A spray nozzle wets the right-hand brush of a roof-cleaning head. It screws into a stainless block, and this part hangs that block under the deck.
- Datum: x from the head's middle, depths from the deck's underside.
- The block's flat back is 28 mm wide, from x = 207 to 235, and lies between 28 and 50 mm deep.
- Deck: 4 mm steel, free underneath from x = 80 to 300. There is free room to a depth of 100 mm. A 5 mm hole goes through the deck at x = 182, with its middle over the part's front face.
- Block, fittings and nozzle weigh about 0.2 kg and stand ahead of the part. The jet pushes back with less than 1 N.
- The nozzle must keep its aim; its tip passes 4 mm from the turning bristles.
- Constant spray. 150 a year.

The load is tiny, but the aim matters with bristles 4 mm away. So the bracket gets a long root: a flat 4 mm plate of S235 welded to the deck over 140 mm, from x = 136 to 276. It is laser-cut and needs no bend. The plate covers the rear half of the deck's hole at x = 182, so the front weld is left out from x = 175 to 189; the rear one runs through.

Bare S235 would rust in the constant spray, so the plate is painted with the frame after welding. Its welds to the stainless block take 309L wire.

Much of its lower edge lies 47 mm deep, which would leave the foot of the block unsupported. A lug centred on the nozzle at x = 224 therefore drops to 55 mm. It is 24 mm wide at its lower edge, slopes out to 38 mm at the top, and leaves a 5 mm ledge under the block for a fillet weld. Above the block the plate runs on to the deck, so there is room for a weld there too.

At the inner end a leg 26 mm wide reaches 63 mm deep. The lower corners are rounded to 3 mm.

The model, in CadQuery:

```python
"""Right bracket, seen from the front: x from the head's middle, y up from the brush axes, with the deck's underside at y = 206."""

import cadquery as cq

DECK_Z = 210
PLATE = 4
UNDER_DECK = DECK_Z - PLATE
BRACKET_LOW = 159
BRACKET_R = 3
LUG_LOW, LUG_HALF, LUG_SLOPE = 151, 12, 7
RIGHT_BRACKET, RIGHT_LEG, RIGHT_LEG_LOW = (136, 276), 26, 143
NOZZLE_X = 224


def nozzle_lug(x):
    return [(x - LUG_HALF - LUG_SLOPE, BRACKET_LOW), (x - LUG_HALF, LUG_LOW),
            (x + LUG_HALF, LUG_LOW), (x + LUG_HALF + LUG_SLOPE, BRACKET_LOW)]


start, end = RIGHT_BRACKET
points = [(start, UNDER_DECK), (start, RIGHT_LEG_LOW), (start + RIGHT_LEG, RIGHT_LEG_LOW),
          (start + RIGHT_LEG + BRACKET_LOW - RIGHT_LEG_LOW, BRACKET_LOW),
          *nozzle_lug(NOZZLE_X), (end, BRACKET_LOW), (end, UNDER_DECK)]

# every corner is rounded except the two under the deck
result = (
    cq.Workplane("XY")
    .polyline(points)
    .close()
    .extrude(PLATE)
    .edges("|Z")
    .edges("not >Y")
    .fillet(BRACKET_R)
)
```
